A stepper motor sits inside the hollow beam of a small robot and is fitted through a window in the beam's rear wall. This part closes the window.

- Window: 80 mm along the beam, 64 mm high.
- M4 threads round it, 60 mm apart along the beam and 83 mm apart in height, centred on the window.
- The beam is 100 mm high, with the window at the middle of its height. A column stands 46 mm from the window's middle, at one side, and projects as far back as the beam.
- The motor is 56 mm square, and its middle lies 8 mm from the window's, toward the column. Its rear end lies 4 mm inside the beam's rear face. It draws up to 2.8 A and must get rid of its heat here.
- Fingers and dropped screws should stay out.
- A technician takes it off to reach the motor. 300 a year.

Nothing loads this cover, so a flat piece of sheet is enough: 1.9 mm steel, laser-cut and powder-coated, without a bend.

It measures 90 × 94 mm. Along the beam that covers the window by 5 mm at each end and stops 1 mm short of the column. In height it takes in the screws, which lie outside the window, and stays 3 mm inside the beam's edges.

The motor's end is close behind the cover, so most of the openings lie straight over it. Seven upright slots of 50 × 4 mm at a pitch of 10 mm give about 14 cm² for warm air. They are narrow enough to keep a finger out, and cost only cutting time on the laser. Four plain 4.5 mm holes take the screws, so the cover comes off from behind with one key.

The part in OpenSCAD (millimetres):

```openscad
// Beam rear cover.

$fn = 96;

SHEET = 1.9;
BACK_COVER = [90, 94];  // the cover's size, along the beam and in height
BACK_SCREW = [60, 83];  // its screws' spacing, along the beam and in height
CLEARANCE = 4.5;  // M4

module rectangle_rounded(size, r) {
    offset(r = r)
        square([size[0] - 2 * r, size[1] - 2 * r], center = true);
}

// upright slot, length is overall
module slot(length, width) {
    hull()
        for (y = [-1, 1])
            translate([0, y * (length - width) / 2])
                circle(d = width);
}

module cover() {
    linear_extrude(height = SHEET)
        difference() {
            rectangle_rounded(BACK_COVER, 3);
            for (x = [-1, 1], y = [-1, 1])
                translate([x * BACK_SCREW[0] / 2, y * BACK_SCREW[1] / 2])
                    circle(d = CLEARANCE);
            for (i = [-3:3])  // motor vents
                translate([i * 10, 0])
                    slot(50, 4);
        }
}

cover();
```
